- Props the free end of a motor whose other end is held by a pump bolted to the plinth. It only stands on the plinth.
- Plinth 160 below the shaft; the motor's pad 98 below it, 25 wide and 10 along the shaft.
- Two M5 x 12 socket screws go up into the pad, 7.5 to each side of the centre, heads 8.5 across, turned with a straight key from below.
- Carries up to 300 N, with vibration; outdoors, often wet.
- 4,000 a year.

The height follows from the neighbours: 160 – 98 = 62. For a steady 300 N in the wet, glass-filled nylon is enough and needs no paint.

It is a hollow trapezium, 59 wide at the sole and 33 at the top, so it doesn't tip sideways. A middle rib divides it into two cells and stands right under the pad. Even if the rib carried everything, 300 N on 3 x 23 mm is 4.3 MPa.

Walls are 3 and the roof, which the screws clamp, is 4. The cells are open at both ends: the mould parts across their middle, and the screws are slipped in from there. Holes of 5.5 pass through roof and sole in line, so the key reaches the heads from below. The foot is 23 deep at the sole and flares to 27 at the top.

The model, in FreeCAD:

```python
"""Rear foot. Two cells, with the sole on Y = 0."""

import math
import FreeCAD as App
import Part
from FreeCAD import Vector

AXIS_H = 160
FOOT_PAD = 98
FOOT_SCREW = 7.5
REAR_FOOT_SOLE, REAR_FOOT_TOP, REAR_FOOT_L, REAR_FOOT_H, REAR_FOOT_T, REAR_FOOT_ROOF, REAR_FOOT_FLARE = 59, 33, 23, AXIS_H - FOOT_PAD, 3, 4, 2
M5_CLEAR = 5.5


def outline(points, z, grow):
    """A counterclockwise polygon at height z, moved out by grow; the third number rounds its corner."""
    corners = []
    for i, (u, v, blend) in enumerate(points):
        before, after = points[i - 1], points[(i + 1) % len(points)]
        a = Vector(v - before[1], before[0] - u, 0).normalize()
        b = Vector(after[1] - v, u - after[0], 0).normalize()
        centre = Vector(u, v, z) - (a + b) * (blend / (1 + a.dot(b)))
        middle = (a + b).normalize()
        corners.append([centre + n * (blend + grow) for n in (a, middle, b)])
    edges = []
    for i, (start, middle, end) in enumerate(corners):
        edges.append(Part.Arc(start, middle, end).toShape())
        edges.append(Part.LineSegment(end, corners[(i + 1) % len(corners)][0]).toShape())
    return Part.Wire(edges)


def tapered(points, length, taper):
    """The outline extruded both ways, narrowing by the taper angle."""
    grow = -length * math.tan(math.radians(taper))
    sections = [outline(points, -length, grow), outline(points, 0, 0), outline(points, length, grow)]
    return Part.makeLoft(sections, True, True)


height, wall, rib = REAR_FOOT_H, REAR_FOOT_T, REAR_FOOT_T / 2
half = lambda y: REAR_FOOT_SOLE / 2 - (REAR_FOOT_SOLE - REAR_FOOT_TOP) / 2 * y / height
roof = height - REAR_FOOT_ROOF
depth = lambda y: REAR_FOOT_L / 2 + y * math.tan(math.radians(REAR_FOOT_FLARE))

foot = tapered([(-half(0), 0, 2), (half(0), 0, 2), (half(height), height, 1), (-half(height), height, 1)], REAR_FOOT_L, 0.5)

cell = tapered([(rib, wall, 1), (half(wall) - wall, wall, 1), (half(roof) - wall, roof, 1), (rib, roof, 1)], REAR_FOOT_L, -0.5)
foot = foot.cut([cell, cell.mirror(Vector(0, 0, 0), Vector(1, 0, 0))])

# the flared sides, running 1 mm past the sole and the top
low, high = -1, height + 1
side = Part.makePolygon([
    Vector(-REAR_FOOT_SOLE, low, -depth(low)),
    Vector(-REAR_FOOT_SOLE, high, -depth(high)),
    Vector(-REAR_FOOT_SOLE, high, depth(high)),
    Vector(-REAR_FOOT_SOLE, low, depth(low)),
    Vector(-REAR_FOOT_SOLE, low, -depth(low)),
])
foot = foot.common(Part.Face(side).extrude(Vector(2 * REAR_FOOT_SOLE, 0, 0)))

# for the screws in the roof, and for their hexagon key in the sole
foot = foot.cut([Part.makeCylinder(M5_CLEAR / 2, high - low, Vector(i * FOOT_SCREW, low, 0), Vector(0, 1, 0)) for i in (-1, 1)])

result = foot
Part.show(result)
```
